The rear shell of a powered knee holds nearly all its electronics. Please design it for 10 legs a year.

Zero: tube axis at the frame's lower end; x forward, y left, z up. Room: 85 mm wide, back to x = -115.
- Seams: bottom cap at z = 29.5, with screws at x = -60, y = ±21.5 and x = -46, y = ±25.5; side covers at x = -31, with 2.2 mm tapping screws at x = -26.5, z = 213 (tab faces at y = ±30) and x = -23, z = 39 (±28.5); battery lid from z = 203, at the rear from 167, with the same screws at x = -66, z = 207 (±30).
- Battery 45 × 36 × 55, centred at x = -71.5, standing at z = 124.5; it lifts out upward and back.
- Two motor drives, 34 × 39 × 11, at x = -50, z = 64, faces at y = ±24.5, M2.5 on 28 × 33. They run hot.
- Control board 38 × 100 at y = -30; computer 30 × 65 and relay board 35 × 23 at y = 30. Their M2.5 screws, as x, z: control board (-60, 141), (-42, 115.5), (-57.5, 170.5) and (-39.5, 170.5); computer x = -62.5 and -39.5 at z = 113 and 171; relay board (-64.8, 89) and (-36.5, 104).
- Stop button at x = -82.5, z = 104, left: bush 12 mm, head 18 mm across and 6 high. It must not be knocked.
- A belt on pulleys at x = -34 (41 mm across) and x = -64 (13 mm) needs the room from z = 28.5 to 43; leads pass close by. The small pulley's mount, 16 mm wide there, hangs down to z = 25.1, and its motor, 22 mm across, stands above it up to z = 122.
- A lead to the thigh, 2.4 mm thick, leaves at the top, at x = -45, and must be held there.
- The knee turns about x = -9, z = 242. At its full 120° the thigh folds into the top: its axis then runs from x = -46, z = 231 backward and 30° down. Its tube and clamp need 18 mm round that axis, the clamp's bolt 6.5 mm round x = -70.4, z = 193.3 over a width of 27 mm, and its receiver's plate, 50 mm square, 62 mm round the knee's.

So many mounts at odd places inside a curved shell suit a printed part: no tool has to be drawn out of it, and ten a year would never pay for a mould. It is sintered from PA12, upright, and dyed black.

The wall is 2 mm and the shell 72 mm at its widest. Boards and drives hang on bosses that grow from the wall, with screw heads sunk from outside. Over each drive the wall has nine slanted slots, 1.7 mm wide, to let heat out.

The battery stands in a cradle with 1.4 mm walls and 0.3 mm of play, open at the top. An eye on its front wall takes the lead to the thigh. Its 2 mm slit keeps the lead in, but the hole is 3 mm and the lead 2.4, so the eye alone would let it slide lengthwise as the knee bends. A 2.5 mm cable tie is therefore drawn tight round the lead above the eye, and another below it. With straps 1 mm thick they are 4.4 mm across, too wide for the hole. They are set to leave the lead slack with the knee straight, where it reaches farthest. The upper tie, with its head, ends at about z = 196. That is within 62 mm of the knee's axis, but the receiver's plate passes it: at 120° the plate reaches 25 mm below the thigh's axis, and the tie lies (231 - 196) × cos 30° = 30 mm below it.

The stop button sits at the bottom of a 24 mm well. Its floor is at y = 15, so the head ends at 21, below the rim.

A tunnel with 1.2 mm walls shuts the belt off from the leads and stays open toward the frame, so the shell slides on from behind.

The model, in CadQuery:

```python
"""Calf cover."""

import math
import cadquery as cq

KNEE_RANGE = 120
CLEAR = {1.6: 1.8, 2: 2.4, 2.2: 2.6, 2.5: 2.9, 2.9: 3.3, 3: 3.4, 4: 4.5, 5: 5.5, 6: 6.6}
PILOT = {2.2: 1.7, 2.9: 2.3}
BEARING_W = 12
CAP_HALF = 13
CAP_SPIGOT = 2
CAP_GAP = 0.5  # under the flange of the cap that holds the large pulley's bearing
ADAPTER_HEIGHT = 33.5
PYRAMID_H = 10.5
CLAMP_BOLT = (-20.5, 63)
KNEE, KNEE_HEIGHT = (-9, 242), 290
EAR_X = -26.5
EAR_Y = 9
FORK_IN = 20.1
SCREW_X = -34
BELT_CENTRES = 30.4
BELT_W = 12
BELT_T = 0.8
PULLEY_TEETH = 64
BELT_PITCH = 2
PULLEY_FLANGE = 13
MOTOR_X = SCREW_X - BELT_CENTRES
BLOCK_TOP = 59
THRUST_Z = BLOCK_TOP + CAP_GAP - CAP_SPIGOT
PULLEY_BEARING_W = 3
PULLEY_SHIM = (8, 0.3)
PULLEY_FROM = 3.4
PULLEY_FLANGE_T = 0.5
PULLEY_TO, PULLEY_Z = PULLEY_FROM + BELT_W + 0.4, THRUST_Z - BEARING_W
MOUNT_SHOULDER = 0.8
MOUNT_POST = (6.9, 8)
PYRAMID_SEAT = (-KNEE[0], KNEE_HEIGHT - KNEE[1] - PYRAMID_H)
WALL, SEAM, SEAM_X, SEAM_Z = 2, 0.2, -31, 29.5
CALF = [(-4, 28, -65), (12, 29, -70), (22, 30, -73), (34, 31, -78), (47, 32.5, -84), (69, 34, -93), (95, 35, -100), (129, 35.5, -103.5), (169, 36, -104), (189, 36, -103), (205, 35, -98), (216, 33.5, -87), (225, 32, -71)]
CALF_WIDEST, CALF_FRONT = -36, 14
COVER_EDGE = [(-13, -8), (7, 21), (7, 29), (5, 33), (5, 52), (6, 56), (6, 126), (2, 132), (4, 169), (3, 193), (-3, 206), (-5, 230)]
DRIVE_AT = (-50, 64)
DRIVE_HOLES = (14, 16.5)
DRIVE_Y = 24.5
DRIVE_SEAT = 28
DRIVE_SCREWS = [(DRIVE_AT[0] + a * DRIVE_HOLES[0], DRIVE_AT[1] + b * DRIVE_HOLES[1]) for a in (-1, 1) for b in (-1, 1)]
BOARD_Y = 30
BOARD_SEAT = 32.5
BOARD_SCREWS = [(-60, 141), (-42, 115.5), (-57.5, 170.5), (-39.5, 170.5)]
COMPUTER_AT = (-51, 142)
COMPUTER_HOLES = (11.5, 29)
COMPUTER_SCREWS = [(COMPUTER_AT[0] + a * COMPUTER_HOLES[0], COMPUTER_AT[1] + b * COMPUTER_HOLES[1]) for a in (-1, 1) for b in (-1, 1)]
BATTERY = (45, 36, 55)
BATTERY_AT = (-71.5, 124.5)
BATTERY_FRONT = BATTERY_AT[0] + BATTERY[0] / 2
LID_X, LID_Z, LID_SKIRT, LID_SCREW, OPENING_X = -42, 203, (-82, 167), (-66, 207), -66
CHANNEL_R, RECEIVER_SWEEP = 18, 62  # at full flexion, room for a standard 30 mm tube and its clamp, and for the plate of a four-hole receiver
TAB_SCREW, TAB_FACE, LOW_TAB_SCREW, LOW_TAB_FACE = (-26.5, 213), 30, (-23, 39), 28.5
EYE = (-45, 189)
CAP_WELLS = [(-60, 21.5), (-46, 25.5), (-11, 25)]
STOP_AT = (-82.5, 104)
STOP_FLOOR = 15
STOP_WELL = 24
STOP_BUSH = 12
BRAKE_AT = (-50.5, 96.5)
BRAKE_HOLES = [(-14.3, -7.5), (14, 7.5)]
BRAKE_SCREWS = [(BRAKE_AT[0] + x, BRAKE_AT[1] + z) for x, z in BRAKE_HOLES]
TUNNEL, TUNNEL_WALL, TUNNEL_FRONT = (28.5, 43), 1.2, -15.5  # round the belt
SIDES = (-1, 1)


def lobe(centre, radius):
    """A circle that an outline wraps round."""
    return (*centre, 0, radius)


def outline(*nodes):
    """A closed sketch through corners (x, y), rounded corners (x, y, radius) and lobes."""
    nodes = [(*n, 0, 0)[:4] for n in nodes]
    if sum(a[0] * b[1] - b[0] * a[1] for a, b in zip(nodes, nodes[1:] + nodes[:1])) < 0:
        nodes.reverse()
    headings = [math.atan2(b[1] - a[1], b[0] - a[0]) + math.asin((a[3] - b[3]) / math.dist(a[:2], b[:2])) for a, b in zip(nodes, nodes[1:] + nodes[:1])]
    way = lambda angle: cq.Vector(math.cos(angle), math.sin(angle), 0)
    bends = []
    for k, (x, y, corner, wrap) in enumerate(nodes):
        come, go, point = headings[k - 1], headings[k], cq.Vector(x, y, 0)
        if wrap:
            ends = [point + way(h - math.pi / 2) * wrap for h in (come, go)]
        else:
            back = corner * abs(math.tan((go - come) / 2))
            ends = [point - way(come) * back, point + way(go) * back]
        bends.append((*ends, come))
    sketch = cq.Sketch()
    for (start, end, come), following in zip(bends, bends[1:] + bends[:1]):
        chord = end - start
        if chord.Length > 1e-6:
            half = math.atan2(chord.y, chord.x) - come
            middle = start + way(come + half / 2) * (chord.Length / 2 / math.cos(half / 2))
            sketch.edge(cq.Edge.makeThreePointArc(start, middle, end))
        if (following[0] - end).Length > 1e-6:
            sketch.edge(cq.Edge.makeLine(end, following[0]))
    return sketch.assemble()


def oblong(x0, x1, y0, y1, radius=0):
    return outline((x0, y0, radius), (x1, y0, radius), (x1, y1, radius), (x0, y1, radius))


def discs(centres, d):
    return cq.Sketch().push(centres).circle(d / 2)


def slot(a, b, width):
    return outline(lobe(a, width / 2), lobe(b, width / 2))


def plan(sketch, z0, z1):
    """Extrudes a sketch in x and y from z0 to z1."""
    return cq.Workplane("XY", origin=(0, 0, z0)).placeSketch(sketch).extrude(z1 - z0)


def side(sketch, y0, y1):
    """Extrudes a sketch in x and z from y0 to y1."""
    return cq.Workplane("XZ", origin=(0, y0, 0)).placeSketch(sketch).extrude(y0 - y1)


def sides(sketch, y0, y1):
    return side(sketch, -y0, -y1).union(side(sketch, y0, y1))


def counterbored(points, s, d, floor, head, seat):
    """Screw holes from outside the cover on side s, down to floor, with room for the heads down to seat."""
    return side(discs(points, CLEAR[d]), s * 40, s * floor).union(side(discs(points, head), s * 40, s * seat))


def loft_section(z, half, rear, front):
    """The outline at height z: half is its half width at CALF_WIDEST."""
    edges = []
    for high, power in ((front - CALF_WIDEST, 4), (rear - CALF_WIDEST, 3)):
        turns = [k * math.pi / 400 for k in range(401)]
        rise = [abs(math.sin(t)) ** (2 / power) if 0 < k < 400 else 0 for k, t in enumerate(turns)]
        fine = [cq.Vector(CALF_WIDEST + high * r, -half * math.copysign(abs(math.cos(t)) ** (2 / power), math.cos(t)), z) for t, r in zip(turns, rise)]
        run = [0]
        for a, b in zip(fine, fine[1:]):
            run.append(run[-1] + (b - a).Length)
        points = [fine[0]]
        for k in range(1, 12):
            s = run[-1] * k / 12
            i = max(j for j, r in enumerate(run) if r <= s)
            points.append(fine[i] + (fine[i + 1] - fine[i]) * ((s - run[i]) / (run[i + 1] - run[i])))
        points.append(fine[-1])
        ways = [cq.Vector(way * high, 0, 0).normalized() * (run[-1] / 12) for way in (1, -1)]
        edges.append(cq.Edge.makeSpline(points, tangents=ways, parameters=[float(k) for k in range(13)], scale=False))
    return cq.Wire.assembleEdges(edges)


def even_rows(rows, count):
    """Rows at even steps, on curves that pass through the given ones without overshoot."""
    steps = [math.hypot(b[0] - a[0], max(abs(v - u) for u, v in zip(a[1:], b[1:]))) for a, b in zip(rows, rows[1:])]
    rates = [[(v - u) / h for u, v in zip(a, b)] for a, b, h in zip(rows, rows[1:], steps)]
    slopes = [rates[0], *([2 * p * q / (p + q) if p * q > 0 else 0 for p, q in zip(a, b)] for a, b in zip(rates, rates[1:])), rates[-1]]
    out = []
    for i in range(count):
        s, k = i * sum(steps) / (count - 1), 0
        while k < len(steps) - 1 and s > steps[k]:
            s, k = s - steps[k], k + 1
        t, h = s / steps[k], steps[k]
        out.append([(1 + 2 * t) * (1 - t) ** 2 * a + t * (1 - t) ** 2 * h * p + t * t * (3 - 2 * t) * b + t * t * (t - 1) * h * q for a, b, p, q in zip(rows[k], rows[k + 1], slopes[k], slopes[k + 1])])
    return out


def calf(wall=0):
    """A smooth solid through the rows of the calf, or the room inside its wall."""
    slope = lambda k, i: (CALF[min(k + 1, len(CALF) - 1)][i] - CALF[max(k - 1, 0)][i]) / (CALF[min(k + 1, len(CALF) - 1)][0] - CALF[max(k - 1, 0)][0])
    rows = [(z, y - wall * math.hypot(1, slope(k, 1)), rear + wall * math.hypot(1, slope(k, 2)), CALF_FRONT - wall) for k, (z, y, rear) in enumerate(CALF)]
    rows[0] = (rows[0][0] + wall, *rows[0][1:])
    rows[-1] = (rows[-1][0] - wall, *rows[-1][1:])
    return cq.Workplane(obj=cq.Solid.makeLoft([loft_section(*r) for r in even_rows(rows, 30)]))


PULLEY_BOTTOM = PULLEY_Z - PULLEY_TO - PULLEY_FLANGE_T
LOWER_BEARING = PULLEY_BOTTOM - PULLEY_SHIM[1] - PULLEY_BEARING_W
MOUNT_FOOT = LOWER_BEARING - MOUNT_SHOULDER


def pulley_radius(teeth):
    return teeth * BELT_PITCH / math.tau - 0.25


def behind_edge(inset):
    return outline(*[(x - inset, z) for x, z in COVER_EDGE], (-120, COVER_EDGE[-1][1]), (-120, COVER_EDGE[0][1]))


def calf_shell():
    """The hollow that the five black covers are cut from."""
    room = calf(WALL).intersect(side(behind_edge(WALL), -50, 50))
    return (
        calf()
        .intersect(side(behind_edge(0), -50, 50))
        .cut(room)
        .cut(plan(oblong(OPENING_X, 30, -FORK_IN - 0.6, FORK_IN + 0.6, 5), 208, 230))
    )


def lid_room():
    x, z = LID_SKIRT
    return outline((-120, z), (x, z, 4), (x, LID_Z, 4), (LID_X, LID_Z), (LID_X, 240), (-120, 240))


def at(point, angle=0):
    return cq.Location((point[0], 0, point[1]), (0, 1, 0), angle)


def clamp_channel(grow):
    """Along the thigh's axis at full flexion, open toward the side that the thigh comes from, with a dip for the clamp's bolt."""
    thigh = at(KNEE, -KNEE_RANGE) * at(PYRAMID_SEAT)
    bolt = (thigh * at((CLAMP_BOLT[0], CLAMP_BOLT[1] + PYRAMID_H - ADAPTER_HEIGHT))).toTuple()[0]
    channel = cq.Workplane(cq.Plane(thigh)).placeSketch(slot((0, 0), (60, 0), 2 * (CHANNEL_R + grow))).extrude(100)
    return channel.union(side(discs([(bolt[0], bolt[2])], 2 * (6.5 + grow)), -13.5 - grow, 13.5 + grow))


def belt_tunnel():
    """It shuts the belt off from the leads, which pass it on both sides. It is open toward the frame."""
    (z0, z1), t = TUNNEL, TUNNEL_WALL
    wide, narrow = pulley_radius(PULLEY_TEETH) + BELT_T + 0.8, PULLEY_FLANGE / 2 + 1.2
    round_belt = lambda wall, x: outline((x, wide + wall), lobe((SCREW_X, 0), wide + wall), lobe((MOTOR_X - 2, 0), narrow + wall), lobe((SCREW_X, 0), wide + wall), (x, -wide - wall))
    under_mount = lambda wall: slot((MOTOR_X + 1, 0), (EAR_X, 0), 2 * (MOUNT_POST[1] + 1.6 + wall))
    low = MOUNT_FOOT - 0.5
    floor = (
        plan(round_belt(t, TUNNEL_FRONT), z0 - t, SEAM_Z)
        .union(plan(under_mount(t), low - t, z0))
        .intersect(calf(WALL + 0.3))
    )
    return (
        plan(round_belt(t, TUNNEL_FRONT), SEAM_Z, z1 + t)
        .intersect(calf(WALL / 2))
        .union(floor)
        .union(sides(discs([LOW_TAB_SCREW], 5), wide, LOW_TAB_FACE))
        .cut(sides(discs([LOW_TAB_SCREW], PILOT[2.2]), LOW_TAB_FACE, LOW_TAB_FACE - 5.7))
        .cut(plan(round_belt(0, 0), z0, z1))
        .cut(plan(slot((MOTOR_X, 0), (0, 0), 2 * CAP_HALF + 0.8), z1 - 0.4, z1 + t))
        .cut(plan(under_mount(0), low, z0))
        .cut(plan(oblong(EAR_X - 0.4, 0, -EAR_Y - 3, EAR_Y + 3), low - t, z0))
    )


def vent():
    return (
        cq.Sketch()
        .push([(DRIVE_AT[0] + 4.2 * k, DRIVE_AT[1]) for k in range(-4, 5)])
        .rect(50, 1.7, angle=-55)
        .reset()
        .push([DRIVE_AT])
        .rect(2 * DRIVE_HOLES[0], 2 * DRIVE_HOLES[1], mode="i")
        .reset()
        .push(DRIVE_SCREWS)
        .circle(4.8, mode="s")
        .reset()
    )


(bx, bz), (tx, tz), (lx, lz) = BATTERY_AT, TAB_SCREW, LID_SCREW
cradle, ahead = BATTERY[1] / 2 + 0.3, BATTERY_FRONT + 0.3
fittings = (
    sides(discs(DRIVE_SCREWS, 7.6), DRIVE_Y, 40)
    .union(side(discs(BOARD_SCREWS, 7.6), -BOARD_Y, -40))
    .union(side(discs(COMPUTER_SCREWS + BRAKE_SCREWS, 7.6), BOARD_Y, 40))
    .union(side(oblong(-110, ahead + 1.4, bz - WALL, LID_Z), -cradle - 1.4, cradle + 1.4))  # the battery's cradle, open at the top
    .cut(side(oblong(2 * bx - ahead, ahead, bz, LID_Z), -cradle, cradle))
)
for z0, z1 in ((bz, bz + 14), (bz + 16, LID_Z)):
    fittings = fittings.cut(side(oblong(-110, ahead, z0, z1), -cradle, cradle))
fittings = (
    fittings
    .cut(plan(oblong(-86, -62, -11, 11, 5), bz - WALL, bz))
    .cut(sides(oblong(-86, -56, bz + 7, bz + 46, 5), cradle, cradle + WALL))
    .cut(side(discs([KNEE], 2 * RECEIVER_SWEEP), -cradle - WALL, cradle + WALL))
    .cut(plan(oblong(-110, 2 * bx - ahead, -8, 8), bz - WALL, bz + 16))  # for the battery's leads
    .union(plan(outline((ahead, -4), lobe((EYE[0], 0), 3.2), (ahead, 4)), EYE[1] - 2, EYE[1] + 2))  # the lead to the thigh clips into this eye, between two cable ties that stop it from sliding
    .cut(plan(discs([(EYE[0], 0)], 3), EYE[1] - 2, EYE[1] + 2))
    .cut(plan(oblong(EYE[0], 0, -1, 1), EYE[1] - 2, EYE[1] + 2))
    .union(side(discs([STOP_AT], STOP_WELL + 3), STOP_FLOOR - WALL, 40))
)
cap_wells = [(x, s * y) for x, y in CAP_WELLS[:2] for s in SIDES]
for x, y in cap_wells:
    fittings = fittings.union(plan(slot((x, y), (x, 2 * y), 8), SEAM_Z, SEAM_Z + 11))
fittings = (
    fittings
    .union(sides(oblong(SEAM_X - 7, SEAM_X - SEAM, tz - 4, tz + 4), TAB_FACE - 7, 40))
    .union(sides(oblong(lx - 4, lx + 4, LID_Z - 6, LID_Z), cradle, 40))
    .cut(clamp_channel(WALL + SEAM))
)

cover = (
    calf_shell()
    .union(fittings.intersect(calf(WALL / 2)))  # bosses and ribs end in the middle of the wall
    .intersect(side(oblong(-120, SEAM_X - SEAM, SEAM_Z, 240), -50, 50))
    .cut(side(lid_room(), -50, 50))
    .union(sides(outline((SEAM_X - 2, tz - 4), lobe(TAB_SCREW, 4), (SEAM_X - 2, tz + 4)), TAB_FACE - 7, TAB_FACE))
    .union(sides(outline((lx - 4, LID_Z - 2), lobe(LID_SCREW, 4), (lx + 4, LID_Z - 2)), TAB_FACE - 5.5, TAB_FACE))
    .union(belt_tunnel())
    .cut(side(discs([STOP_AT], STOP_WELL), 40, STOP_FLOOR))
    .cut(side(discs([STOP_AT], STOP_BUSH + 0.3), 40, STOP_FLOOR - WALL))
)
for s, screws in ((-1, BOARD_SCREWS), (1, COMPUTER_SCREWS + BRAKE_SCREWS)):
    cover = cover.cut(counterbored(screws, s, 2.5, BOARD_Y, 5.2, BOARD_SEAT))
    cover = cover.cut(counterbored(DRIVE_SCREWS, s, 2.5, DRIVE_Y, 5.2, DRIVE_SEAT))
cover = (
    cover
    .cut(sides(discs([TAB_SCREW, LID_SCREW], PILOT[2.2]), TAB_FACE, TAB_FACE - 7))
    .cut(plan(discs(cap_wells, PILOT[2.9]), SEAM_Z, SEAM_Z + 11))
    .cut(side(discs([(x, 151) for x, _ in BOARD_SCREWS[2:]], 3), -40, -31))
    .cut(sides(vent(), DRIVE_Y, 40))
)

result = cover
```
